This arm holds the nose rotor of a cargo drone out in front of its body. The motor's axis is the datum, with x along the arm and the body at negative x.

At the root, two plates lie 30 mm apart, above and below, with reamed 7 mm holes at x −300 and −360. A cross beam's face stands at x −380. At the tip, a motor cage grips the arm from x −30 to −102. The cage is turned 5° about the arm's axis, and its four 5 mm sleeves cross the arm at x −71 and −95, 8 mm each side of the middle, their tops leaning to −y.

The rotor pulls 87 N at most and turns at 41 to 45 Hz in hover. Motor, cage and propeller weigh about 0.85 kg. Outdoor use, 20 a year.

The plates set the height, so I take a 30 mm square tube with a 1.2 mm wall in 6063-T6, 349.5 mm long. It starts 0.5 mm from the cross beam and ends at the cage's inner edge.

The root holes are 10.1 mm through both walls, for bonded sleeves whose spigots sit in the reamed plates. At the outer one the section modulus falls to 941 mm³: 87 × 300/941 = 28 MPa.

Stiffness is the closer limit. Held rigidly at that bolt, the tube would swing at about 66 Hz with 0.85 kg on its tip. The joint gives too, and the estimate is near 44 Hz, close to the rotor's speed. That needs a tied-down test.

The four 5.1 mm tip holes are drilled at 5° in a jig, to line up with the turned cage. The tube is sawn and anodised.

CAD program (FreeCAD, mm):

```python
"""Nose arm."""

import math
import FreeCAD as App
import Part
from FreeCAD import Vector


def sin(angle):
    return math.sin(math.radians(angle))


def cos(angle):
    return math.cos(math.radians(angle))


def tan(angle):
    return math.tan(math.radians(angle))


ARM = 30
WALL = 1.2
BEAM_Y = 485
END_ARM_BOLTS = (35, 95)  # from the beam's axis
END_Y = 880
SIDE_REACH = 330
SPLICE_GAP = 3
SPLICE_ARM_BOLTS = (20, 80)
DOWEL_D = 10
POST_SLEEVE_D = 5
GLUE_PLAY = 0.1  # a sleeve passes both walls of its tube and is bonded into them with epoxy
ARM_TIP = 30  # the tube ends so far short of the motor's axis
LEAN = 5
TAIL_BOLTS = [(x, y) for x in (-95, -71) for y in (8, -8)]
DOWN = Vector(0, 0, -1)
RUN_IN = 2  # a drill starts so far outside the mouth, so that a leaning hole opens fully


def tube(side, start, end, wall=WALL):
    """A square tube along x."""
    bore = side - 2 * wall
    outer = Part.makeBox(end - start, side, side, Vector(start, -side / 2, -side / 2))
    inner = Part.makeBox(end - start + 2, bore, bore, Vector(start - 1, -bore / 2, -bore / 2))
    return outer.cut(inner)


def drill(shape, holes):
    """Drills (mouth, way, diameter, depth) in the shape."""
    for mouth, way, d, depth in holes:
        shape = shape.cut(Part.makeCylinder(d / 2, depth + RUN_IN, mouth - way * RUN_IN, way))
    return shape


def sleeved(x, sleeve, side=ARM, way=DOWN):
    """A sleeve's hole, through both walls."""
    return Vector(x, 0, 0) - way * (side / 2), way, sleeve + GLUE_PLAY, side + 5


def arm_root(side):
    """Where the tube starts, from the motor's axis."""
    return SPLICE_GAP - SIDE_REACH if side else BEAM_Y + ARM / 2 + 0.5 - END_Y


def arm_bolts(side):
    return [x - SIDE_REACH for x in SPLICE_ARM_BOLTS] if side else [BEAM_Y + y - END_Y for y in END_ARM_BOLTS]


def arm_holes(side, lean):
    way = Vector(0, sin(lean), -cos(lean))
    tail = [
        (Vector(x, y / cos(lean) - ARM / 2 * tan(lean), ARM / 2), way, POST_SLEEVE_D + GLUE_PLAY, ARM + 4)
        for x, y in TAIL_BOLTS
    ]
    return [sleeved(x, sleeve=DOWEL_D) for x in arm_bolts(side)] + tail


side = False
lean = LEAN

arm = tube(ARM, arm_root(side), -ARM_TIP)
arm = drill(arm, arm_holes(side, lean))

result = arm
Part.show(result)
```
